The first gear of a small servo sits on the motor's shaft and must stay there without glue. Heights are in millimetres from the motor's front face.

- Shaft: Ø0.8, ending at 2.7, with a straight knurl Ø0.88 over its crests from 0.85 to 2.45.
- The motor's nose, Ø4, ends at 0.5 and stands still.
- Driven wheel: 50 teeth, module 0.19, 20°, tip Ø9.72, axis 5.6 away, from 1.25 to 2.05. It must turn 50/9 times slower than the motor.
- The motor goes in with its pinion fitted, through a Ø4.03 hole.
- Another wheel passes overhead at 3.95.
- Stall torque 0.94 mN m; about 21,400 rpm at 4.8 V, a quarter more at 6 V.
- Greased, in dry or damp air.
- 500,000 a year.

The ratio asks for nine teeth, and they are tiny: 2.22 mm over the tips. Injection-moulded PA6 fills them well. The tooth force is only 0.94 / 0.80 = 1.2 N, so strength matters less than a clean form. Shifting the profile outward by 0.45 module thickens the roots.

The bore is 0.78 mm, a light press on the plain shaft. The knurl's crests bite 0.05 mm into each side and carry the torque. About 0.29 mm of plastic remains between the bore and the tooth roots. A chamfer starts the shaft in the bore.

At the foot is a plain hub, 2.4 mm across and 0.5 mm high. It takes the mould's gate, clear of the teeth, and still passes the 4.03 mm hole. With the pinion 0.1 mm above the nose, the hub ends 0.15 mm below the driven wheel.

The model, in CadQuery:

```python
"""Motor pinion. z = 0 is its foot, 0.6 above the motor's front face; z runs up the shaft."""

from math import acos, cos, pi, radians, sin, tan
import cadquery as cq

LEAD_IN = 0.15
PRESS = 0.02  # on the diameter: all that the plastic bears on the plain part of the motor's shaft
MOTOR_CENTRES = 5.6
STAGE_1 = dict(module=0.19, pinion=9, angle=20, shift=0.45, pinion_d=2.22, wheel_d=9.72, centres=MOTOR_CENTRES)
BACKLASH, ROOT_ROOM = 0.03, 0.06  # on exact centres; the running play adds to both
PINION_H = 2.0
PINION_HUB_D = 2.4
PINION_HUB_H = 0.5
MOTOR_SHAFT_D = 0.8


def polar(radius, angle):
    return radius * cos(angle), radius * sin(angle)


def involute(angle):
    return tan(angle) - angle


def toothed(stage, teeth, shift, tip, root):
    """Outline of an involute gear with round roots, which meet this pinion's flanks at a slight corner; one tooth is centred on +x."""
    module = stage["module"]
    pressure = radians(stage["angle"])
    base = module * teeth / 2 * cos(pressure)
    thickness = pi / 2 + 2 * shift * tan(pressure) - BACKLASH / module / 2

    def half(radius):
        return thickness / teeth + involute(pressure) - involute(acos(base / radius))

    def bottom(radius):
        """Of the round that touches both flanks of a gap at this radius."""
        across = pi / teeth - half(radius)
        slope = acos(base / radius) + across
        return radius * (cos(across) - sin(across) * (1 - sin(slope)) / cos(slope))

    foot = base
    while bottom(foot) < root:
        foot += module / 200
    radii = [foot + (tip - foot) * (k / 5) ** 1.5 for k in range(6)]
    outline = cq.Workplane("XY").moveTo(*polar(foot, -half(foot)))
    for k in range(teeth):
        middle, gap, following = (2 * pi * (k + part) / teeth for part in (0, 0.5, 1))
        outline = (
            outline
            .spline([polar(r, middle - half(r)) for r in radii[1:]], includeCurrent=True)
            .threePointArc(polar(tip, middle), polar(tip, middle + half(tip)))
            .spline([polar(r, middle + half(r)) for r in radii[-2::-1]], includeCurrent=True)
            .threePointArc(polar(root, gap), polar(foot, following - half(foot)))
        )
    return outline.close()


def pinion_outline(stage):
    root = stage["centres"] - stage["wheel_d"] / 2 - ROOT_ROOM
    return toothed(stage, stage["pinion"], stage["shift"], stage["pinion_d"] / 2, root)


hub = cq.Workplane("XY").circle(PINION_HUB_D / 2).extrude(PINION_HUB_H)

result = (
    pinion_outline(STAGE_1)
    .extrude(PINION_H)
    .union(hub)
    .faces(">Z")
    .workplane(origin=(0, 0, 0))
    .hole(MOTOR_SHAFT_D - PRESS)
    .faces("<Z")
    .edges(cq.selectors.RadiusNthSelector(0))
    .chamfer(LEAD_IN)
)
```
